The rod links an air piston to a crossbar below it, with 133 mm between the two faces it seats on. The piston is 24 mm thick with an M12 thread right through. The crossbar is held by an M10 screw that reaches 16 mm into the rod.

Between them the rod slides 85 mm through a 20 mm bush and an O-ring. At the top of the stroke, the crossbar's face is 14 mm below the bush. The rod pulls with 810 N and pushes with 960 N; other parts take all side load. It has to last a million cycles in light grease at up to 60 °C, and it must be possible to hold it against turning while either thread is tightened. Make 800 a year.

Strength hardly matters here: 960 N on a 20 mm rod is about 3 MPa. Surface and seating decide the design. I turn it from C45, grind it to 19.87 mm and hard chrome it by 15 µm, to 19.9 mm, for the O-ring and bush, with the threads masked.

The upper end steps down to an M12 stud, 22 mm long, so it stays inside the 24 mm piston. A relief 9.4 mm in diameter and 4 mm long at its root lets the shoulder seat fully on the piston. Even there the pull is only 810 / 69 = 12 MPa.

The lower end has an M10 thread 19 mm deep, 3 mm more than the screw reaches. Two flats, 17 mm across, take a spanner. They are 11 mm long and so stop 3 mm short of the bush at the top of the stroke, and no edge enters it. The rod goes into its bush and O-ring from above, lower end first, and a 1 mm chamfer leads it in. That alone does not protect the O-ring: a flat with a square end would leave a sharp step, up to (19.9 - 17) / 2 = 1.45 mm high, which would then pass through the ring and could cut it. So each flat runs out in a 45° ramp, milled in the same setting. Before the rod is chromed, all edges of the flats and ramps are polished round, to 0.3 mm. This takes less than 0.04 mm off any edge that meets the ring, so it is a note in the program and not a shape. The ramps end 14 - 11 - 1.45 = 1.55 mm short of the bush at the top of the stroke.

CAD program (CadQuery, mm):

```python
"""Piston rod."""

import cadquery as cq

BAR_Z = 26
BAR_H = 20
ROD_D = 20
ROD_PLAY = 0.1
FLOOR_Z = 174
GLAND_FLANGE = 3
BUMPER_T = 2
PISTON_Z = FLOOR_Z + GLAND_FLANGE + BUMPER_T
ROD_Z, ROD_TAP, STUD_D, STUD_L, STUD_RELIEF = BAR_Z + BAR_H, 19, 12, 22, (9.4, 4)
ROD_L = PISTON_Z - ROD_Z
ROD_AF = 17
ROD_FLAT_L = 11
ROD_RAMP = 1.5  # the flats run out at 45 degrees, to just beyond the rod's surface, so that no step cuts the O-ring
G18, G14 = 9.728, 13.157  # G1/8 and G1/4, only keys in the tables below; the rod has neither thread
UNC4 = 2.845
PITCH = {UNC4: 0.635, 3: 0.5, 4: 0.7, 5: 0.8, 6: 1, 8: 1.25, G18: 0.907, 10: 1.5, 12: 1.75, G14: 1.337}
CORE = {UNC4: 2.25, 3: 2.5, 4: 3.3, 5: 4.2, 6: 5, 8: 6.8, G18: 8.8, 10: 8.5, 12: 10.2, G14: 11.8}


def core_depth(d, depth):
    return depth + 3 * PITCH[d]


root, width = STUD_RELIEF

# Before chroming, all edges of the flats and ramps are polished round, to 0.3
flats = (
    cq.Workplane("XY")
    .rarray(ROD_AF + ROD_D, 1, 2, 1)
    .rect(ROD_D, ROD_D)
    .extrude(ROD_FLAT_L + ROD_RAMP)
    .faces(">Z")
    .edges("|Y")
    .chamfer(ROD_RAMP)
)

rod = (
    cq.Workplane("XY")
    .circle((ROD_D - ROD_PLAY) / 2)
    .extrude(ROD_L)
    .faces(">Z")
    .workplane()
    .circle(root / 2)
    .extrude(width)
    .faces(">Z")
    .workplane()
    .circle(STUD_D / 2)
    .extrude(STUD_L - width)
    .faces("<Z or >Z")
    .edges()
    .chamfer(1)
    .faces("<Z")
    .workplane()
    .cboreHole(CORE[10], 10, ROD_TAP, depth=core_depth(10, ROD_TAP))
    .cut(flats)
)

result = rod
```
